Oil for a grapple's cylinders comes down from a rotator in two hoses and enters two steel blocks at the edge of the body. Each hose needs an upright connection on its block.

- Block: flat top, with a 16 mm hole that meets a 12 mm cross-drilling 9 mm down.
- Hose: bent tail with a swivel nut M22 x 1.5 for a 24° cone, ISO 8434-1 size 15L. The nut is 27 mm across flats and reaches 12 mm below the connection's end.
- A bolted plate passes close by. Its rim is 25 mm from the hole's axis and its upper face 40 mm above the block. A spanner must be able to swing on the nut.
- Pressure: 250 bar. Flow: up to 59 l/min.
- The joint to the block stays tight for the life of the grapple, under knocks from scrap.
- Two a grapple, 300 a year.

The spanner decides the height. The nut reaches 12 mm below the pipe's end, and it has to sit above a plate that is 40 mm up. With 58 mm of pipe over the block, the nut's lower edge is at 46 mm, 6 mm clear.

A bought adapter would add a threaded joint that a knock can loosen, so I turn the pipe from S355 in one piece and weld it on oil-tight. Its 15.8 mm spigot centres it in the 16 mm hole. At 5 mm long, the spigot ends 4 mm short of the cross-drilling.

The outside is 22 mm, threaded M22 x 1.5 over the top 14 mm, with the 24° cone cut into the end. The bore is 10 mm. Under the thread, where the seat is 15 mm wide, the wall is about 2.6 mm, which sees 25 x 15 / 5.2 = 72 MPa at 250 bar.

CAD program (OpenSCAD, mm):

```openscad
// Standpipe.

$fn = 96;

SLIP = 0.4;
LEAD = 1;
STANDPIPE_D = 22;
STANDPIPE_HEIGHT = 58;
STANDPIPE_SPIGOT_D = 16;
STANDPIPE_SPIGOT = 5;
STANDPIPE_BORE = 10;

// Round piece from its half section (diameter, z).
module lathe(points) {
    rotate_extrude()
        polygon([for (p = points) [p[0] / 2, p[1]]]);
}

// M22 x 1.5 with a 24 degree cone, ISO 8434-1 size 15L, on top.
module standpipe() {
    d = STANDPIPE_SPIGOT_D - SLIP / 2;
    top = STANDPIPE_HEIGHT;
    outside = [
        [d - LEAD, -STANDPIPE_SPIGOT],
        [d, LEAD / 2 - STANDPIPE_SPIGOT],
        [d, 0],
        [STANDPIPE_D, 0],
        [STANDPIPE_D, top - LEAD],
        [STANDPIPE_D - 2 * LEAD, top]
    ];
    inside = [
        [17.3, top],
        [15, top - 5.4],
        [15, top - 7],
        [STANDPIPE_BORE, top - 7],
        [STANDPIPE_BORE, -STANDPIPE_SPIGOT]
    ];
    lathe(concat(outside, inside));
}

standpipe();
```
